A small motor, its bracket and a half-round wheel guard of 32.5 mm radius all meet at this part, beside a throwing wheel that spins at 6,000 rpm in a ball launcher. With x/y in mm from the wheel's axis and depth from its mid-plane: the motor's face and the bracket are at depth 13, the motor having a 10 mm boss and M3 threads at ±8.5/0 and the bracket taking 2.9 mm screws at ±19.3/16 and 0/−19.5; the guard comes from the wheel's side with 2.2 mm screws on radius 28.6 at 189°, 270° and 351°. The wheel's hub, 11 mm across at its top, turns up to depth 9.8, a barrel 47 across runs along x at y 43.5, depth 0, and each ball loads the wheel with 22 N; two per launcher make 8,000 a year.

The motor and the bracket meet one plane and the guard comes from the other side, so a flat plate does it: steel DC01, laser cut, tumbled and painted. Steel holds the motor true and carries its heat away.

Thickness is limited by the hub. At 1.9 mm the plate's wheel side is at depth 11.1, which leaves 1.3 mm to the hub's top. The motor's screw heads stand beside the hub, so a thicker plate would also push them towards the wheel.

The lower half is a half-round of 32.5 mm radius, flush with the guard. The upper part is 47.4 mm wide and stops at y 22.2. At depth 11.1 the barrel's surface is at 43.5 − √(23.5² − 11.1²) = 22.8, so the edge clears it by 0.6 mm.

A 10.2 mm hole centres the motor's boss. The M3 and 2.9 mm screws share one size of hole, 3.3 mm, and the guard's get 2.6 mm. No hole needs more accuracy than the laser gives, so none is drilled or reamed.

The part in CadQuery (millimetres):

```python
"""Wheel plate. x and y are from the wheel's axis; z = 0 is the plate's wheel side, at depth 11.1, and z runs towards the motor."""

from math import cos, radians, sin
import cadquery as cq

SHEET = 1.9
WHEEL_D = 49
WHEEL_GAP = 38
WHEEL_OFF = (WHEEL_D + WHEEL_GAP) / 2
CARRIER_HALF = 23.7
PLATE_SCREWS, WHEEL_MOTOR_HOLES = [(-19.3, 16), (19.3, 16), (0, -19.5)], 17  # about the wheel's axis
GUARD_R = 32.5
GUARD_SCREWS = [(28.6 * cos(radians(a)), 28.6 * sin(radians(a))) for a in (189, 270, 351)]


def rect(x0, x1, y0, y1, radius):
    return (
        cq.Workplane("XY")
        .center((x0 + x1) / 2, (y0 + y1) / 2)
        .rect(abs(x1 - x0), abs(y1 - y0))
        .extrude(SHEET)
        .edges("|Z")
        .fillet(radius)
    )


CENTRE = [(0, 0)]
WHEEL_MOTOR_SCREWS = [(way * WHEEL_MOTOR_HOLES / 2, 0) for way in (-1, 1)]
WHEEL_PLATE_HOLES = [(CENTRE, 10.2), (WHEEL_MOTOR_SCREWS + PLATE_SCREWS, 3.3), (GUARD_SCREWS, 2.6)]


def half_round(radius):
    return (
        cq.Workplane("XY")
        .moveTo(-radius, 0)
        .threePointArc((0, -radius), (radius, 0))
        .close()
        .extrude(SHEET)
    )


plate = half_round(GUARD_R).union(rect(-CARRIER_HALF, CARRIER_HALF, -5, WHEEL_OFF - 21.3, 1.5))
for points, d in WHEEL_PLATE_HOLES:
    plate = plate.faces(">Z").workplane(origin=(0, 0, 0)).pushPoints(points).hole(d)

result = plate
```
